- Lower end of a rubber-covered film roller.
- Datum: top of the carriage's base plate; heights upward.
- Bearing: 6202, 15 mm bore, its outer ring pressed into a fixed cup, from −8 to 3 mm. It must not locate the roller endways, because the upper bearing does that.
- Roller tube: starts at 16 mm; 50 mm outside, bored to 45 mm for a depth of 26 mm.
- Rubber sleeve: 50 mm bore, floated onto the tube over this end after the journal is in.
- The roller turns at up to 400 rpm and must run true.
- Load: up to 270 N sideways at this end. No drive torque passes here.
- 600 a year.

To run true, the bearing seat and the plug that fits the tube should be cut in one chucking, so the journal is turned from S235 bar.

The plug is 25 mm long and 45.05 mm across, 0.05 mm over the tube's bore, and is pressed in. With no torque to carry, that fit needs no pin or weld.

A 4 mm flange, as wide as the tube, stops it at the tube's end. The flange has a 2.5 mm chamfer that leads the rubber sleeve on.

Below it a 20 mm neck ends at 4 mm, 1 mm above the bearing, so the roller can't rest on this end. The seat follows, 14.98 ± 0.005 mm across. Its size comes from the bearing, as 270 N at 6.5 mm bends it to only 270 × 6.5 / 330 = 5 MPa.

The outer ring can't move in its cup, so the seat has to slide in the inner ring, whose bore is 14.992 to 15.000 mm. A seat of 15.00 mm would have no play there and would locate the roller endways despite the 1 mm gap. This one has 0.007 to 0.025 mm.

The play has a price: the inner ring turns with the roller while the sideways load keeps its direction, so the ring creeps on the seat and wears it, and a worn seat lets the roller run out of true. The seat is therefore greased at assembly and checked for wear at every service. How fast it wears is not yet known.

The part in build123d (millimetres):

```python
"""Lower journal. Its shoulder stays 1 clear of the bearing and its seat slides in it, as only the upper one is to locate the roller; its flange leads the sleeve on."""

from build123d import *

DECKS_T = 8
ROLLER_Z = 16
CORE_D = 50
PLUG_D = 45
PLUG_L = 25


def outline(*corners):
    """A face through corners (x, y) or (x, y, corner radius)."""
    points = [Vector(c[0], c[1]) for c in corners]
    if sum(a.cross(b).Z for a, b in zip(points, points[1:] + points[:1])) < 0:
        points, corners = points[::-1], corners[::-1]
    face = Face(Wire.make_polygon(points))
    for point, corner in zip(points, corners):
        if len(corner) > 2 and corner[2]:
            face = face.fillet_2d(corner[2], [face.vertices().sort_by_distance(point)[0]])
    return face


def turned(*corners, mode=Mode.ADD):
    """Revolves a half section about z; corners are (diameter, z) or (diameter, z, chamfer)."""
    points, section = [Vector(c[0] / 2, c[1]) for c in corners], []
    for k, (p, c) in enumerate(zip(points, corners)):
        section += [p + (q - p).normalized() * c[2] for q in (points[k - 1], points[(k + 1) % len(points)])] if len(c) > 2 else [p]
    revolve(Plane.XZ.location * outline(*[(p.X, p.Y) for p in section]), Axis.Z, mode=mode)


PLUG_TIGHT = PLUG_D + 0.05
SEAT_LOOSE = 15 - 0.02  # slides in the bearing's inner ring; turned to ± 0.005

z = ROLLER_Z
with BuildPart() as part:
    turned((0, -DECKS_T), (SEAT_LOOSE, -DECKS_T, 0.7), (SEAT_LOOSE, 4), (20, 4), (20, z - 4), (CORE_D, z - 4, 2.5), (CORE_D, z), (PLUG_TIGHT, z), (PLUG_TIGHT, z + PLUG_L, 1), (0, z + PLUG_L))

result = part.part
```
